Motors leave us with a ground shaft end and a fitted key, and both get knocked in transport. Design a guard that is pushed on by hand, stays on in the box and pulls off without tools.

Measure from the shaft's shoulder toward its tip. The shaft is 22 h6 and 47 long. The key is 8 wide, runs from 7 to 43, and its top stands 14 from the axis. The shoulder's flat face is 25.3 across; the motor's front lies 2 behind it and must not be touched.

The guard must not scratch the ground surface, and should take a bump on the end before the shaft does. 10,000 a year.

Soft LDPE cannot mark a ground shaft and gives under a knock. It is injection moulded as a closed cap, with the mould parting at the mouth.

The tube is 26 mm across with 1.4 mm walls. It is 57 mm long, so 8.6 mm of air lies between the shaft's tip and the end wall, and a bump crushes plastic first.

A hollow rib covers the key. It reaches 16.2 mm from the axis and is 12.4 mm wide, which leaves 0.8 mm round the key at the mouth and 0.4 mm at the key's far end, because of the draft.

A bore that gripped all round would be hard to push on. Instead three inner ribs, 1.2 mm wide, touch the last 15 mm of the shaft, up to 0.15 mm tight at the tip. They stand clear of the key and start with a ramp.

The 37 mm rim gives fingers a hold and stops on the shoulder.

CAD program (CadQuery, mm):

```python
"""Shaft guard."""

import math
import cadquery as cq

BODY_DRAFT = 0.5
CORE_DRAFT = 1
SHAFT_D = 22
SHAFT_USABLE = 47
GUARD_D, GUARD_L, GUARD_TIP_R, GUARD_RIM = 26, 57, 3.5, (37, 1.5)
GUARD_RIB_H, GUARD_RIB_W, GUARD_RIB_L, GUARD_RIB_R = 16.2, 12.4, 53, 6
GUARD_WALL, GUARD_GRIP, GRIP_RIB = 1.4, 0.15, (1.2, 25)  # three ribs grip the shaft's tip


def tan(degrees):
    return math.tan(math.radians(degrees))


def guard_form(inset):
    """The guard's outside, or with an inset the room in it; z = 0 is its mouth, and the rib over the key lies toward +x."""
    form = (
        cq.Workplane("XY")
        .circle(GUARD_D / 2 - inset)
        .extrude(GUARD_L - inset, taper=BODY_DRAFT)
        .faces(">Z").edges()
        .fillet(GUARD_TIP_R - inset)
    )
    rib = (
        cq.Workplane("XY")
        .rect(GUARD_RIB_H - inset, GUARD_RIB_W - 2 * inset, centered=(False, True))
        .extrude(GUARD_RIB_L - inset, taper=BODY_DRAFT)
        .faces(">Z").edges(">X")
        .fillet(GUARD_RIB_R - inset)
    )
    rib = (
        rib.edges()
        .filter(lambda edge: edge.Center().z > 1 and edge.Center().x > 1 and abs(edge.Center().y) > 1)
        .fillet(2.2 - inset)
    )
    return form.union(rib)


def guard_core():
    """The room in the guard, less the ribs that grip, each with a ramp."""
    crest, start = SHAFT_D / 2 - GUARD_GRIP, GUARD_L - GRIP_RIB[1]
    rib = (
        cq.Workplane("XZ")
        .polyline([
            (GUARD_D / 2, start - 10),
            (crest + (SHAFT_USABLE - start) * tan(BODY_DRAFT), start),
            (crest + (SHAFT_USABLE - GUARD_L) * tan(BODY_DRAFT), GUARD_L),
            (GUARD_D / 2, GUARD_L),
        ])
        .close()
        .extrude(GRIP_RIB[0] / 2, both=True)
    )
    core = guard_form(GUARD_WALL)
    for angle in (60, 180, 300):
        core = core.cut(rib.rotate((0, 0, 0), (0, 0, 1), angle))
    return core


guard = (
    cq.Workplane("XY")
    .circle(GUARD_RIM[0] / 2)
    .extrude(GUARD_RIM[1], taper=CORE_DRAFT)
    .union(guard_form(0))
    .cut(guard_core())
)

result = guard
```
